One pin joins the base, magazine, cover and cap of a mini stapler. It goes in last, from the left, and must stay in for good.

1. The base has two steel ears, each 1 mm thick, with outer faces 16.9 mm apart. The left hole is 2.5 mm and the right one 1.9 mm.
2. Between them, magazine and cover have 2.5 mm holes and the cap 2.6 mm holes. All must swing freely, so the ears must not be drawn together.
3. Springs push the pieces slightly out of line during fitting.
4. The cap presses with up to 150 N, shared by two lugs 4.8 mm either side of the middle.
5. Outside each ear, a plastic cheek leaves a 4 mm hole on the axis for the pin's ends and the tools.

Indoor use, 500,000 a year.

A small headed pin in this number is cold headed from wire, here C10C, which is soft enough to rivet. It is nickel plated.

The shank is 2.4 mm thick. With 75 N from each cap lug, 3.15 mm from the ear's middle, it bears 75 × 3.15 / 1.36 = 174 MPa in bending. The head is 3 mm wide and 0.9 mm high, so it passes into the cheek's hole.

At the right ear the shank steps down to a 1.8 mm tail. The shoulder seats on the edge of the 1.9 mm hole and takes the riveting force, so only that ear is gripped. The head keeps 0.2 mm of end play at the left one, and the hinge can't be pinched.

The tail's end is hollow, with a 1.1 mm bore, and rolls over to 2.8 mm. Before riveting, its tip is pointed. Point and coned shoulder draw the holes into line as the pin goes in.

The part in CadQuery (millimetres):

```python
"""Hinge pin, riveted. Z = 0 is the head's outer face, on the left; +Z points to the right ear."""

import cadquery as cq

PIN_D, PIN_TAIL, PIN_HEAD, PIN_BORE, CLINCH = 2.4, 1.8, (3, 0.9), 1.1, (2.8, 0.5)  # semi-tubular shoulder rivet
PIN_CONE = (PIN_D - PIN_TAIL) / 2  # coned shoulder draws the holes into line
SHEET = 0.8
PLAY = 0.2
FIT = 0.1
CHANNEL = 13
PLATE_T = 1
EAR_PLAY = 0.3  # the magazine's side play between the ears, in all
EAR_IN = (CHANNEL + EAR_PLAY) / 2 + SHEET
EAR_X = EAR_IN + PLATE_T
PIN_GRIP = PIN_HEAD[1] + PLAY + 2 * EAR_X  # the pin's head stays clear of the left ear
PIN_SHOULDER = PIN_GRIP - PLATE_T + FIT / 2

head = cq.Workplane("XY").circle(PIN_HEAD[0] / 2).extrude(PIN_HEAD[1]).faces("<Z").edges().fillet(0.4)
shank = cq.Workplane("XY").circle(PIN_D / 2).extrude(PIN_SHOULDER).faces(">Z").edges().chamfer(PIN_CONE)
tail = cq.Workplane("XY").circle(PIN_TAIL / 2).extrude(PIN_GRIP)

# the hollow end, rolled over the ear
clinch = (
    cq.Workplane("XY", origin=(0, 0, PIN_GRIP))
    .circle(CLINCH[0] / 2)
    .circle(PIN_BORE / 2)
    .extrude(CLINCH[1])
    .faces(">Z")
    .edges()
    .fillet(0.4)
)

result = head.union(shank).union(tail).union(clinch)
```
